Please design one housing that serves both ends of a conveyor wheel's shaft. Datum is the outer face of the pedestal.

The pedestal is 12 mm steel plate with a 100 mm saddle, open at the top so that the wheel lifts out complete. It has three M10 threads on a 150 mm circle, 120° apart. The bearing is 50 × 90 × 28 mm. On the far side its inner face is held 24 mm inboard of the datum, and a cover with a 90 mm spigot clamps it there; the cover's flange is 122 mm across, with three M6 screws on a 108 mm circle. On the near side the bearing must float 3 mm each way about a place 3 mm further outboard. A gearbox's case starts 14 mm outboard there.

Loads are 16 kN radial and, on the far side, 6 kN axial. 240 housings a year.

One shape can do both jobs if the bearing's bore is deep enough to float in. From its shoulder, 24 mm inboard, the 90 mm bore runs 34 mm to the outer face: 28 mm of bearing plus 3 mm each way. On the far side the cover's spigot takes up the spare depth.

I turn it from a plasma-cut S355 blank. At 240 a year that needs no casting pattern. The 99.95 mm pilot sits in the saddle and carries the load directly: 16 kN on 100 × 12 mm is 13 MPa. The shoulder is a 4 mm lip with an 81 mm opening; 6 kN shears it at only about 5 MPa.

The flange is 10 mm thick, 4 mm clear of the gearbox's case. Three ears reach the M10 threads and take countersunk screws. Three M6 threads between the ears serve the cover and stay empty on the near side.

CAD program (CadQuery, mm):

```python
"""Bearing housing."""

from math import hypot
import cadquery as cq

RUN = 0.05
CLEAR = {3: 3.4, 4: 4.5, 5: 5.5, 6: 6.6, 8: 9, 10: 11, 12: 13.5, 14: 15.5, 16: 18}
SUNK = 2.24  # head of an ISO 10642 screw, in diameters
PEDESTAL_OUT = 115
BEARING_OD = 90
BEARING_V = 91
PILOT_D, HOUSING_LIP, HOUSING_LIP_D, HOUSING_FLANGE_T, HOUSING_R = 100, 4, 81, 10, 62
EAR_PCD = 150
HOUSING_EAR_R = 15
COVER_PCD = 108

HOUSING_SEAT_Z = BEARING_V - PEDESTAL_OUT


def housing_flange():
    flange = cq.Workplane("XY").circle(HOUSING_R).extrude(HOUSING_FLANGE_T)
    ear = (
        cq.Workplane("XY")
        .center(EAR_PCD / 4, 0)
        .slot2D(EAR_PCD / 2 + 2 * HOUSING_EAR_R, 2 * HOUSING_EAR_R)
        .extrude(HOUSING_FLANGE_T)
    )
    for k in range(3):
        flange = flange.union(ear.rotate((0, 0, 0), (0, 0, 1), 120 * k))
    return (
        flange.edges("|Z")
        .filter(lambda e: abs(hypot(e.Center().x, e.Center().y) - HOUSING_R) < 0.01)
        .fillet(12)
    )


pilot = (
    cq.Workplane("XY", origin=(0, 0, HOUSING_SEAT_Z - HOUSING_LIP))
    .circle((PILOT_D - RUN) / 2)
    .extrude(HOUSING_LIP - HOUSING_SEAT_Z)
    .faces("<Z")
    .chamfer(1)
)

# bearing seat, open through the lip
housing = (
    housing_flange()
    .union(pilot)
    .faces(">Z")
    .workplane(origin=(0, 0, 0))
    .cboreHole(HOUSING_LIP_D, BEARING_OD, HOUSING_FLANGE_T - HOUSING_SEAT_Z)
)
housing = (
    housing.faces(">Z")
    .edges("%CIRCLE")
    .filter(lambda e: abs(e.radius() - BEARING_OD / 2) < 0.01)
    .chamfer(1)
)

# ear screws and cover screws
housing = (
    housing.faces(">Z")
    .workplane(origin=(0, 0, 0))
    .polarArray(EAR_PCD / 2, 0, 360, 3)
    .cskHole(CLEAR[10], SUNK * 10, 90)
    .faces(">Z")
    .workplane(origin=(0, 0, 0))
    .polarArray(COVER_PCD / 2, 60, 360, 3)
    .hole(6)
)

result = housing
```
